Torque has to get from a trolley's drive shaft into a wheel that the user can pull off. This part sits on the shaft and carries the driving studs.

Take z from its inboard face, outward. The shaft's seat is 14.98 mm in diameter and ends at z = 9. A 5 mm cross pin, 40 mm long, passes through the shaft at z = 4.5. Four 5 mm dowels, 12 mm long, stand on a 35 mm circle, at 45 degrees to the pin, with their tips at z = 14.5. They enter a plate on the wheel whose face is at z = 9.5. The fixed housing ends at z = -2.5.

Peak torque is 14 N m, both ways. The part is in full view and gets wet. We build 3,000 a year.

Everything here is round or drilled, so it is turned from 6061-T6 bar and polished, since it shows.

The disc is 9 mm long, which leaves 0.5 mm to the wheel's plate and 2.5 mm to the housing. With a 48 mm outside diameter, 4 mm of metal remains outside each stud hole, and the 40 mm cross pin ends below the surface.

Holes for pin and dowels are 4.97 mm, a press fit. Each dowel has 6.5 mm in the collar and 5.5 mm outside. At 14 N m it carries 14 / (4 × 0.0175) = 200 N, or 6 MPa of mean pressure in its hole. The cross pin leaves 2 mm of wall on either side, and has 12.5 mm of grip at each end. The bore is 15 mm, with a lead-in at the inboard end, where the collar slides onto the shaft.

The model, in build123d:

```python
"""Drive collar."""

import math
from build123d import *

EDGE = 0.5
SEAT_D = 15
COLLAR_D = 48
COLLAR_L = 9
PIN_SEAT = 4.97
STUD_PCD = 35


def polar(r, angle):
    return r * math.cos(math.radians(angle)), r * math.sin(math.radians(angle))


def radial(angle, r, z):
    """A place on a cylinder about Z, with its own z pointing outward."""
    return Rot(0, 0, angle) * Pos(r, 0, z) * Rot(0, 90, 0)


STUD_PLACES = [polar(STUD_PCD / 2, 45 + 90 * k) for k in range(4)]


def outline(corners, plane=Plane.XY):
    """A polygon; a third number rounds that corner."""
    with BuildSketch() as sketch:
        with BuildLine():
            Polyline(*[corner[:2] for corner in corners], close=True)
        make_face()
        for corner in corners:
            if len(corner) > 2:
                fillet(sketch.vertices().sort_by_distance((*corner[:2], 0))[0], corner[2])
    return plane * sketch.sketch


def turned(*corners):
    """Half the section of a round piece, from corners (diameter, z) or (diameter, z, radius)."""
    return outline([(d / 2, *rest) for d, *rest in corners], Plane.XZ)


with BuildPart() as part:
    revolve(turned((SEAT_D + 2 * EDGE, 0), (COLLAR_D - 2, 0), (COLLAR_D, 1), (COLLAR_D, COLLAR_L - 1), (COLLAR_D - 2, COLLAR_L), (SEAT_D, COLLAR_L), (SEAT_D, EDGE)), Axis.Z)
    with Locations(*STUD_PLACES, radial(0, 0, COLLAR_L / 2)):
        Hole(PIN_SEAT / 2)

result = part.part
```
